A 60,000 rpm vacuum pump needs a lower body, 300 a year (sizes in mm, heights from its foot). On one axis it carries a bearing holder (32 pilot, seated at 27, four M3 on 41), a motor stator 40 x 32 from 57 and a drag stage (90 spigot, 48 deep from the rim at 109); a 50 cover spigot enters below (flange 70, seat at 10, four M4 on 61), and a 108 bore housing seats at 102 (four M4 at 45°, four 5 x 20 pins 13° beside two opposite ones, on 117). Gas leaves at the back at 55 (22 bore, four M4 on 49), leads at the right at 39 (22 socket, M3 on a 26 square); it stands 1 bar, sheds 25 W to 40 °C air and passes 2,700 N m from a seized rotor to four M8 on 92.

The body has to keep bearing and motor in line, hold vacuum and pass a crash down to the foot. I turn it from solid 6061 aluminium, which also spreads the motor's heat. Its 32, 36, 40 and 90 mm bores widen upward, so one chucking from above cuts the bearing, motor and drag seats together.

The motor sits in a column with a wall of about 4 mm. The well round it, 48 to 90 mm across, collects gas for the outlet.

Four pins at 58.5 mm radius share the 2,700 N m. Each takes 11.5 kN, or 231 MPa over 10 mm of its length.

Outlet and socket get milled flats, because their O-rings need plane faces. Two more flats and two 12 mm slots end under an 8 mm collar, so a key can reach the housing screws from below. Four upright grooves, 3 mm deep, add about 22 cm² of cooling surface.

The part in CadQuery (millimetres):

```python
"""Base."""

import cadquery as cq
from math import cos, radians, sin


def steps(z, *lands):
    """Lathe profile [(diameter, z), ...] from z upward; each land is (diameter, z at which it ends)."""
    starts = [z] + [end for _, end in lands]
    return [p for start, (d, end) in zip(starts, lands) for p in ((d, start), (d, end))]


CLEAR = {3: 3.4, 4: 4.5, 8: 9, 10: 11}  # clearance holes
PITCH = {3: 0.5, 4: 0.7, 5: 0.8, 6: 1, 8: 1.25, 10: 1.5}
GLAND = 1.5
GLAND_W = 2.65
FOOT_PCD = 92
FOOT_TAP = (8, 16)
BODY_D, BASE_H, COLLAR_Z = 126, 102, 94
FLATS = {0: 57, 45: 54, 90: 55, 180: 57, 225: 54, 270: 55}  # direction: distance from the axis
FLUTES, FLUTE_W, FLUTE_DEEP = (-21, 2, 10, 18), 4, 3  # upright cooling grooves in the left flat
STACK_BORE, SPIGOT_H, SPIGOT_SEAL_Z = 108, 7, 105.5
CASE_PCD, CASE_TAP, KEYWAYS, KEYWAY_W = 117, (4, 10), (135, 315), 12  # housing screws and room for their key
DOWEL_D = 5
DOWEL_DEEP = 12
DOWEL_SEAT = DOWEL_D - 0.02  # reamed undersize in the base
DOWEL_ANGLES = [way + turn for way in KEYWAYS for turn in (-13, 13)]
JACK_ANGLE = 53  # two housing screws, moved to threads in the collar, push the housing off its seal
COVER_RECESS, COVER_Z, SUMP_D, SUMP_Z, SEAT_D, SEAT_Z = 72, 10, 50, 27, 32, 35
LEAD_ROOM, MOTOR_D, MOTOR_Z, COLUMN_D, COLUMN_Z = 36, 40, 57, 48, 91
WELL_D, WELL_Z, OUTLET_D, OUTLET_Z, OUTLET_DEEP = 90, 53, 22, 55, 24  # gas collects round the motor column
SOCKET_Z, SOCKET_HOLE, SOCKET_DEEP, SOCKET_SQUARE = 39, 22, 31, 26  # the pocket holds the leads' slack
LEAD_HOLE, LEAD_Z = 10, 44
COVER_PCD, HOLDER_PCD, STUB_PCD, M3_TAP, M4_TAP = 61, 41, 49, (3, 7), (4, 9)
BASE_TOP = BASE_H + SPIGOT_H
BASE_OUT = steps(0, (BODY_D, BASE_H), (STACK_BORE - 0.04, BASE_TOP))
BASE_IN = ([(COVER_RECESS, 0), (COVER_RECESS, COVER_Z), (SUMP_D + 1.4, COVER_Z)]
           + steps(COVER_Z + 1.5, (SUMP_D, SUMP_Z), (SEAT_D, SEAT_Z), (LEAD_ROOM, MOTOR_Z), (MOTOR_D + 0.06, COLUMN_Z), (WELL_D, BASE_TOP)))
BASE_BAND = 98
BAND_R = 1
BAND_DEEP = 0.8


def side(angle, r, z):
    """Plane that looks outward at this direction, radius and height; its y is up."""
    c, s = cos(radians(angle)), sin(radians(angle))
    return cq.Plane(origin=(r * c, r * s, z), xDir=(-s, c, 0), normal=(c, s, 0))


def under(z):
    """Plane that looks down at this height."""
    return cq.Plane(origin=(0, 0, z), xDir=(1, 0, 0), normal=(0, 0, -1))


def circle(pcd, n=4, start=45):
    return [(pcd / 2 * cos(radians(start + 360 * i / n)), pcd / 2 * sin(radians(start + 360 * i / n))) for i in range(n)]


def on_circle(pcd, angles):
    return [circle(pcd, 1, angle)[0] for angle in angles]


def square(span):
    return [(x * span / 2, y * span / 2) for x, y in ((1, 1), (-1, 1), (-1, -1), (1, -1))]


def drilled(thread, depth):
    """Depth of the hole for a blind thread."""
    return depth + 3 * PITCH[thread]


def tapped(plane, points, thread, depth):
    return bore(plane, thread, drilled(thread, depth), points)


def bore(plane, d, depth, points=((0, 0),)):
    return cq.Workplane(plane).pushPoints(points).circle(d / 2).extrude(-depth)


def groove(d0, d1, z, width):
    """Square groove between two diameters, centred on z."""
    return cq.Workplane("XY", origin=(0, 0, z - width / 2)).circle(d1 / 2).circle(d0 / 2).extrude(width)


def band(z):
    return (
        cq.Workplane("XZ")
        .moveTo(BODY_D / 2 + BAND_R - BAND_DEEP, z)
        .circle(BAND_R)
        .revolve(360, (0, 0, 0), (0, 1, 0))
    )


def seal_seat(seal):
    """Counterbore for an O-ring of this bore."""
    return seal + 5.5


DOWELS, CASE_JACKS = on_circle(CASE_PCD, DOWEL_ANGLES), circle(CASE_PCD, 2, JACK_ANGLE)
COLLAR_TOP = cq.Plane(origin=(0, 0, BASE_H), xDir=(1, 0, 0), normal=(0, 0, 1))
OUTLET = side(90, FLATS[90], OUTLET_Z)
SOCKET = side(0, FLATS[0], SOCKET_Z)

base = (
    cq.Workplane("XZ")
    .polyline([(d / 2, z) for d, z in BASE_OUT + BASE_IN[::-1]])
    .close()
    .revolve(360, (0, 0, 0), (0, 1, 0))
    .cut(groove(STACK_BORE - 2 * GLAND, STACK_BORE, SPIGOT_SEAL_Z, GLAND_W))
    .cut(groove(COLUMN_D, WELL_D, (WELL_Z + COLUMN_Z) / 2, COLUMN_Z - WELL_Z))
    .cut(band(BASE_BAND))
)

for angle, r in FLATS.items():
    base = base.cut(cq.Workplane(side(angle, r, COLLAR_Z / 2)).rect(BODY_D, COLLAR_Z).extrude(BODY_D / 8))
for angle in KEYWAYS:  # ways for two housing screws
    base = base.cut(cq.Workplane(side(angle, FLATS[45], COLLAR_Z / 2)).rect(KEYWAY_W, COLLAR_Z).extrude(BODY_D / 8))

flutes = (
    cq.Workplane(side(180, FLATS[180], 0))
    .pushPoints([(x, 0) for x in FLUTES])
    .slot2D(2 * COLLAR_Z - 1, FLUTE_W, 90)
    .extrude(-FLUTE_DEEP)
)

result = (
    base.cut(flutes)
    .cut(bore(under(COLLAR_Z), CLEAR[4], BASE_H - COLLAR_Z, circle(CASE_PCD)))
    .cut(bore(COLLAR_TOP, CASE_TAP[0], BASE_H - COLLAR_Z, CASE_JACKS))
    .cut(bore(COLLAR_TOP, DOWEL_SEAT, DOWEL_DEEP, DOWELS))
    .cut(tapped(under(0), circle(FOOT_PCD), *FOOT_TAP))
    .cut(tapped(under(COVER_Z), circle(COVER_PCD), *M4_TAP))
    .cut(tapped(under(SUMP_Z), circle(HOLDER_PCD), *M3_TAP))
    .cut(bore(OUTLET, OUTLET_D, OUTLET_DEEP))
    .cut(bore(OUTLET, seal_seat(OUTLET_D), GLAND))
    .cut(tapped(OUTLET, circle(STUB_PCD), *M4_TAP))
    .cut(bore(SOCKET, SOCKET_HOLE, SOCKET_DEEP))
    .cut(bore(side(0, FLATS[0], LEAD_Z), LEAD_HOLE, FLATS[0] - SEAT_D / 2))
    .cut(bore(SOCKET, seal_seat(SOCKET_HOLE), GLAND))
    .cut(tapped(SOCKET, square(SOCKET_SQUARE), *M3_TAP))
)
```
